A rod links the piston of a robot's counterbalancer to the eye that pulls on the arm. It is only ever pulled, with up to 47 kN. Take the bottom of the piston's socket as zero: the socket is 40 mm in diameter and 10 mm deep, and below it lies an M30x2 thread, 34 mm long. The eye seats at 334 mm and has an M36x2 female thread, 38 mm deep. Between 27 and 278 mm the surface slides through a 40 mm iron bore with a polyurethane seal. Both threads must be done up hard, without marking that surface. Production is 400 a year.

Since the rod is never pushed, buckling plays no part, and the smallest section in tension decides. That is the 26 mm undercut of the piston's thread: 47,000 N / 531 mm² = 89 MPa. 42CrMo4 leaves a wide margin for a load that comes with every move.

The body is 39.9 mm, a running fit in the 40 mm bore, and its end also centres the piston in its socket. It is ground and hard-chromed so that the seal meets a smooth, hard surface. At each end it steps down to the thread, and the step is the shoulder against which piston or eye is tightened. Both threads have a 4 mm undercut, so they screw right home.

To hold the rod while tightening, it has two spanner flats, 34 mm across and 20 mm long, from 300 to 320 mm. They begin 22 mm beyond the sliding length, so they never reach the seal in service.

A bar in a cross hole would be too weak to do the threads up hard. To stay closed under 47 kN, the eye's thread needs about 0.2 × 47,000 N × 0.036 m = 340 N m. With 170 N m on each side, an 8 mm bar would see 170,000 N mm / 50 mm³ = 3,400 MPa, far more than any steel bears. On the flats, a spanner presses with two forces about 14 mm apart, each 340,000 N mm / 14 mm = 24,000 N. Under a spanner 12 mm thick, on half the width of a flat, that is 24,000 N / (10 mm × 12 mm) = 200 MPa on average, and twice that, 400 MPa, at the flat's edge. Quenched and tempered 42CrMo4 bears this, as it yields only at 650 MPa or more. The iron bore with its seal must go on from the piston's end, before the piston, or the edges of the flats could cut the seal.

The part in build123d (millimetres):

```python
"""Piston rod."""

from math import cos, radians, sin, tan
from typing import NamedTuple
from build123d import *

RIGHT = Location(Plane.YZ)
UP = Location()


def blends(corners):
    """For each corner (u, v) or (u, v, radius) of a closed outline: the point itself, or the start, middle and end of its arc.
    A negative radius is a chamfer of that size, and gives its two ends."""
    points, out = [Vector(c[0], c[1]) for c in corners], []
    for k, corner in enumerate(corners):
        here, before, after = points[k], points[k - 1] - points[k], points[(k + 1) % len(points)] - points[k]
        if len(corner) < 3 or not corner[2]:
            out.append([here])
            continue
        if corner[2] < 0:
            out.append([here - side.normalized() * corner[2] for side in (before, after)])
            continue
        half = radians(before.get_angle(after)) / 2
        room = [side.length * (0.48 if len(other) > 2 and other[2] else 0.96)
                for side, other in ((before, corners[k - 1]), (after, corners[(k + 1) % len(points)]))]
        back = min(corner[2] / tan(half), *room)
        inward = (before.normalized() + after.normalized()).normalized()
        out.append([here + before.normalized() * back, here + inward * back * (1 - sin(half)) / cos(half),
                    here + after.normalized() * back])
    return out


def outline(corners, at=UP):
    """A face with straight sides and rounded or chamfered corners, in the xy plane of at."""
    turns, edges = blends(corners), []
    for here, following in zip(turns, turns[1:] + turns[:1]):
        edges += [Edge.make_three_point_arc(*here) if len(here) == 3 else Edge.make_line(*here)] if len(here) > 1 else []
        edges.append(Edge.make_line(here[-1], following[0]))
    return Face(Wire(edges)).moved(at)


def box_corners(u0, u1, v0, v1, radius=0):
    return [(u0, v0, radius), (u1, v0, radius), (u1, v1, radius), (u0, v1, radius)]


def prism(corners, z0, z1, at=UP):
    face = corners if isinstance(corners, Face) else outline(corners)
    return Solid.extrude(face.moved(Pos(0, 0, z0)), (0, 0, z1 - z0)).moved(at)


def turned(profile, at=UP):
    """A solid of revolution about z from its corners (r, z) or (r, z, radius)."""
    return Solid.revolve(outline(profile, Location(Plane.XZ)), 360, Axis.Z).moved(at)


def stepped(start, rows, edge=0.5, bore=False):
    """Corners of a stepped shaft or bore from z = start; a row is a diameter and where it ends. Edges that stand out get a lead-in."""
    sizes, ends = [None, *[d for d, _ in rows], None], [start, *[z for _, z in rows]]

    def lead_in(d, other):
        return -edge if d and (other is None or (other - d if bore else d - other) > 3 * edge) else 0

    return list(dict.fromkeys((d / 2, ends[k + side], lead_in(d, sizes[k + 2 * side])) for k, (d, _) in enumerate(rows) for side in (0, 1)))


class Round(NamedTuple):
    """A turned piece along z: the corners of its outside and of its bore, z rising, and its grooves as (floor diameter, from, to)."""
    outside: list
    bore: list = ()
    grooves: list = ()
    bore_grooves: list = ()

    @property
    def corners(self):
        top, bottom = ([] if self.bore and self.bore[end][0] else [(0, self.outside[end][1])] for end in (-1, 0))
        return [*self.outside, *top, *reversed(self.bore), *bottom]


def section(shape):
    """Half the section of a round piece, to revolve."""
    face = outline(shape.corners)
    for corners in [box_corners(d / 2, d, z0, z1) for d, z0, z1 in shape.grooves] + [box_corners(0, d / 2, z0, z1)
            for d, z0, z1 in shape.bore_grooves]:
        face = (face - outline(corners)).face()
    return face.moved(Location(Plane.XZ))


POINT = 0.3  # a drill's point, of its diameter


class Drilled(NamedTuple):
    """A hole from the origin of at, down its -z. kind: through, blind (with the drill's point), flat, reamed, blind reamed, bored, or a bore's lead-in. thread: the tapped depth."""
    at: Location
    d: float
    depth: float
    kind: str = "through"
    thread: float = 0
    pitch: float = 0

    @property
    def core(self):
        return round(self.d - self.pitch + 0.001, 1) if self.thread else self.d

    def room(self):
        r, core = self.d / 2, self.core / 2
        if self.kind == "lead-in":
            return turned([(0, 0), (r + self.depth, 0), (r - 1, -self.depth - 1), (0, -self.depth - 1)], self.at)
        side = [(r, 0), (r, -self.thread), (core, -self.thread), (core, -self.depth)] if 0 < self.thread < self.depth else [(r, 0),
            (r, -self.depth)]
        return turned([(0, 0), *side, (0, -self.depth - ("blind" in self.kind) * POINT * self.core)], self.at)


def rooms(holes):
    return [hole.room() for hole in holes]


KEYS = {15: (5, 5, 3, 22), 16: (5, 5, 3, 32), 19: (6, 6, 3.5, 32), 32: (10, 8, 5, 36), **dict.fromkeys((30, 34, 50), (8, 7, 4, 25))}
RUN = 0.1
EYE_THREAD = (36, 2)
STUD = 34
ROD = 40
ROD_LENGTH = 334
PISTON_SPAN = (-34, 10)
PISTON_THREAD = (30, 2)
RELIEF = 4
FLATS = (34, 300, 320)  # for a spanner, clear of the sliding length: across, from and to


def relief(thread, shoulder, way):
    """The run-out of a thread that lies on the side way of its shoulder."""
    return (thread[0] - 2 * thread[1], *sorted((shoulder, shoulder + way * RELIEF)))


PISTON_ROD = Round(stepped(PISTON_SPAN[0], [(PISTON_THREAD[0], 0), (ROD - RUN, ROD_LENGTH), (EYE_THREAD[0], ROD_LENGTH + STUD)], 1), (),
                   [relief(PISTON_THREAD, 0, -1), relief(EYE_THREAD, ROD_LENGTH, 1)])


def key_body(d, middle):
    """A parallel key, or its slot, on the +x side of a shaft of diameter d."""
    width, height, depth, length = KEYS[d]
    with BuildSketch(Plane((d / 2 - depth, 0, middle), x_dir=(0, 0, 1), z_dir=(1, 0, 0))) as slot:
        SlotOverall(length, width)
    return Solid.extrude(slot.sketch.face(), (height, 0, 0))


def keyway_top(d):
    return d / 2 + KEYS[d][1] - KEYS[d][2] + 0.3


def keyway(d, z0, z1):
    return prism(box_corners(0, keyway_top(d), -KEYS[d][0] / 2, KEYS[d][0] / 2), z0, z1)


spanner_flats = [prism(box_corners(FLATS[0] / 2, ROD, -ROD, ROD), *FLATS[1:], Rot(0, 0, angle)) for angle in (0, 180)]
shape = PISTON_ROD
teeth = None
keyed = 0
slots = ()
holes = ()

with BuildPart() as piece:
    revolve(section(shape), Axis.Z)
    add(spanner_flats, mode=Mode.SUBTRACT)
    if teeth:
        add(teeth.gaps(), mode=Mode.SUBTRACT)
    if keyed:
        add(keyway(keyed, shape.bore[0][1], shape.bore[-1][1]), mode=Mode.SUBTRACT)
    if slots:
        add([key_body(*slot) for slot in slots], mode=Mode.SUBTRACT)
    for kind in sorted({hole.kind for hole in holes}):
        add(rooms(hole for hole in holes if hole.kind == kind), mode=Mode.SUBTRACT)

result = piece.part
```
